This part carries one motor of a small racing quadcopter. Measure u outward from the craft's centre and v across.

- Two flat plates clamp it from above and below, out to u = 46.5 mm.
- M3 screws pass at (21.6, 0), (41.5, 0) and (28.6, 11.0). The first also holds the electronics, so it must stay in place when this part is changed.
- Three more of these parts meet at the centre, at 90 degrees to each other. Two of the four places are mirror images.
- The motor sits on top at u = 113.5, on four M3 screws on a 16 mm square along u and v. Its bell is 27.8 mm across. A 4.7 mm screw head turns 1 mm below its mounting face.
- Load: 15 N of thrust; in a crash, 250 N up or down at the motor without a lasting bend.
- Outdoor use, low mass, 12,000 a year. Fibre laminate isn't available.

The crash load sets the section. At the plates' edge the lever is 113.5 - 46.5 = 67 mm, so a 10 x 5 mm bar sees 250 x 67 / 41.7 = 402 MPa. Aluminium 7075-T6 yields at 503; at 4 mm thick the stress would be 628.

Three windows save about 1.8 g. The middle one, 3.2 mm wide, brings its section to 401 MPa, level with the plates' edge. Under the plates the 3.3 mm screw hole relies on them to share the bending, which needs a test.

The slot for the inner screw is open at the root, so the arm slides out past it. A flat piece with plain holes can be turned over, and one shape fills all four places. The root is mitred to sit beside its neighbours.

The motor pad has a 7.5 mm hole for the turning screw head. A point at one outer corner reaches 20 mm from the motor axis and meets obstacles there before the bell does. The outline is milled from 5 mm plate, and every slot passes a 3 mm cutter.

CAD program (FreeCAD, mm):

```python
"""Arm."""

import math
import FreeCAD as App
import Part
from FreeCAD import Vector

ARM_T = 5
ARM_W = 10
MOTOR_R = 227 / 2
M3_CLEAR = 3.3
STACK = 30.5  # standard M3 stack pattern
MOTOR_HOLES, SHAFT_RELIEF = 16, 7.5  # standard M3 motor pattern
STACK_R, ARM_SCREW_R = STACK / math.sqrt(2), 41.5
MID_POST = (28, 12.5)
ARM_WINDOWS = ((31.5, 11, 4.5), (71.5, 10, 3.2), (84.5, 12, 5))  # place along u, length, width; the first lies between the plates


def on_arm(u, v):
    """Turns the craft's x and y, which lie at 45 degrees to the arm, into u and v, and back."""
    return (u + v) / math.sqrt(2), (u - v) / math.sqrt(2)


def both_sides(points):
    return [(x, side * y) for x, y in points for side in (1, -1)]


def four_ways(points):
    return both_sides([(end * x, y) for x, y in points for end in (1, -1)])


def flipped(corners):
    return [(x, -y, r) for x, y, r in reversed(corners)]


def outline(corners):
    """A face through the corners (x, y, radius)."""
    points = [Vector(x, y, 0) for x, y, r in corners]
    ends, arcs = [], []
    for i, (x, y, r) in enumerate(corners):
        p = points[i]
        if r == 0:
            ends.append((p, p))
            arcs.append(None)
            continue
        back = (points[i - 1] - p).normalize()
        ahead = (points[(i + 1) % len(points)] - p).normalize()
        half_angle = back.getAngle(ahead) / 2
        reach = r / math.tan(half_angle)
        start, end = p + back * reach, p + ahead * reach
        middle = p + (back + ahead).normalize() * (r / math.sin(half_angle) - r)
        ends.append((start, end))
        arcs.append(Part.Arc(start, middle, end).toShape())
    edges = []
    for i, arc in enumerate(arcs):
        edges.append(Part.LineSegment(ends[i - 1][1], ends[i][0]).toShape())
        if arc:
            edges.append(arc)
    return Part.Face(Part.Wire(edges))


def slot_cutter(u, length, width):
    """A slot along the arm, centred on u, with its overall length."""
    r, c = width / 2, (length - width) / 2
    a, b = Vector(u - c, -r, 0), Vector(u + c, -r, 0)
    d, e = Vector(u + c, r, 0), Vector(u - c, r, 0)
    wire = Part.Wire([
        Part.LineSegment(a, b).toShape(),
        Part.Arc(b, Vector(u + c + r, 0, 0), d).toShape(),
        Part.LineSegment(d, e).toShape(),
        Part.Arc(e, Vector(u - c - r, 0, 0), a).toShape(),
    ])
    return Part.Face(wire).extrude(Vector(0, 0, ARM_T))


MOTOR_SCREWS = four_ways([(MOTOR_HOLES / 2, MOTOR_HOLES / 2)])

half, (lug_u, lug_v) = ARM_W / 2, on_arm(*MID_POST)
slot, mitre = M3_CLEAR / 2, 0.2
root = [(slot + mitre + 0.6, slot, 0), (slot + mitre + 0.6, slot + 0.6, 0), (half + mitre, half, 0)]  # mitred, 0.28 mm clear of each neighbour
lug = [(19, half, 3), (lug_u - 1.7, lug_v + 4, 3), (lug_u + 3.4, lug_v + 4, 3), (36, half, 3)]
pad = [(91, half, 20), (107, 13, 12), (122, 13.2, 20), (131, 11, 0.8), (126, 4.5, 3), (127.5, -4, 6), (123.5, -12.5, 4), (107, -13, 12), (91, -half, 20)]

arm = outline(root + lug + pad + flipped(root)).extrude(Vector(0, 0, ARM_T))

cutters = [slot_cutter(0, 2 * STACK_R + M3_CLEAR, M3_CLEAR)]
for x, y in [(ARM_SCREW_R, 0), (lug_u, lug_v)] + [(MOTOR_R + x, y) for x, y in MOTOR_SCREWS]:
    cutters.append(Part.makeCylinder(M3_CLEAR / 2, ARM_T, Vector(x, y, 0)))
cutters.append(Part.makeCylinder(SHAFT_RELIEF / 2, ARM_T, Vector(MOTOR_R, 0, 0)))
for u, length, width in ARM_WINDOWS:
    cutters.append(slot_cutter(u, length, width))

result = arm.cut(cutters)
Part.show(result)
```
